- Takes the drive from an idler to the output gear in a small greased gearbox, stepping down 4 to 1 between them.
- Idler and output gear share one axis. This part runs on a fixed 2 mm steel pin 11.25 mm away.
- Heights from the gearbox seam: the idler's pinion reaches up to 4.8 mm, and the output gear lies from 4.95 to 7.3.
- Idler pinion: acetal, 18 teeth, module 0.5, 20°, no profile shift.
- Output gear: acetal, 32 teeth, same module, shift +0.2.
- On the pin, the gear below ends at 3.05 mm and the cover begins at 7.45.
- Output torque is 0.08 N m when stalled; the output turns at 133 rpm.
- 40,000 a year.

The centre distance fixes the wheel: 2 × 11.25 / 0.5 − 18 = 27 teeth, a step of 1.5. The remaining 2.67 against 32 teeth makes the pinion 12. Those two would sit at 11.0 mm, so they need half a module of shift between them. The output gear has 0.2 and this pinion takes 0.3, which is also just enough to avoid undercut on 12 teeth.

Both mating gears are acetal, so this one is moulded in PA6; unlike plastics wear each other less. Stall puts 80 / 8 = 10 N on a pinion tooth. With a form factor of 0.25 that is 10 / (2.35 × 0.5 × 0.25) = 34 MPa, acceptable for short stalls.

The part is 4.1 mm high, with 0.15 mm play at each end. The wheel's 1.5 mm face leaves 0.25 mm under the output gear. End play can close that gap, and the faces then rub in grease. The bore is 2.15 mm.

The part in FreeCAD (millimetres):

```python
"""Second gear."""

import math
import FreeCAD as App
import Part
from FreeCAD import Vector

MODULE = 0.5
PRESSURE_ANGLE = 20
DEDENDUM = 1.4
BACKLASH = 0.12
SECOND_WHEEL = (27, 0, 1)
SECOND_PINION = (12, 0.3, 0.9)
SECOND_Z = 3.2
SECOND_FACE = 1.5
OUTPUT_Z = 4.95
OUTPUT_FACE = 2.35
RUN_PLAY = 0.15
PIN_D = 2
PIN_L = 18


def polar(r, angle):
    return Vector(r * math.cos(angle), r * math.sin(angle), 0)


def tooth_half_angle(gear, r):
    """Half the angle that an involute tooth covers at radius r."""
    teeth, shift, _ = gear
    alpha, pitch_r = math.radians(PRESSURE_ANGLE), MODULE * teeth / 2
    there = math.acos(min(pitch_r * math.cos(alpha) / r, 1))
    thickness = MODULE * (math.pi / 2 + 2 * shift * math.tan(alpha)) - BACKLASH / 2
    return thickness / (2 * pitch_r) + math.tan(alpha) - alpha - math.tan(there) + there


def gear_outline(gear, gap_first=False):
    """Involute teeth, with a tooth or a gap on the x axis."""
    teeth, shift, addendum = gear
    pitch_r, pitch = MODULE * teeth / 2, 2 * math.pi / teeth
    root_r, tip_r = pitch_r + MODULE * (shift - DEDENDUM), pitch_r + MODULE * (shift + addendum)
    foot_r = max(root_r, pitch_r * math.cos(math.radians(PRESSURE_ANGLE)))
    radii = (foot_r, (foot_r + tip_r) / 2, tip_r)
    edges = []
    for k in range(teeth):
        middle = (k + gap_first / 2) * pitch
        rising, falling = ([polar(r, middle + s * tooth_half_angle(gear, r)) for r in radii] for s in (-1, 1))
        edges.append(Part.Arc(*rising).toShape())
        edges.append(Part.LineSegment(rising[-1], falling[-1]).toShape())
        edges.append(Part.Arc(*falling[::-1]).toShape())
        ends = (middle + tooth_half_angle(gear, foot_r), middle + pitch - tooth_half_angle(gear, foot_r))
        gap = [polar(root_r, a) for a in ends]
        if foot_r > root_r:
            gap = [falling[0], *gap, polar(foot_r, ends[1])]
        edges.extend(Part.makePolygon(gap).Edges)
    return Part.Face(Part.Wire(edges))


wheel, pinion = (
    gear_outline(teeth).translated(Vector(0, 0, SECOND_Z)).extrude(Vector(0, 0, height))
    for teeth, height in ((SECOND_WHEEL, SECOND_FACE), (SECOND_PINION, OUTPUT_Z + OUTPUT_FACE - SECOND_Z))
)
gear = wheel.fuse(pinion).removeSplitter()
gear = gear.cut(Part.makeCylinder((PIN_D + RUN_PLAY) / 2, PIN_L, Vector(0, 0, -PIN_L / 2)))
bore_edges = [e for e in gear.Edges if e.CenterOfMass.distanceToPoint(Vector(0, 0, SECOND_Z)) < 1e-3]
gear = gear.makeChamfer(0.3, bore_edges)

result = gear
Part.show(result)
```
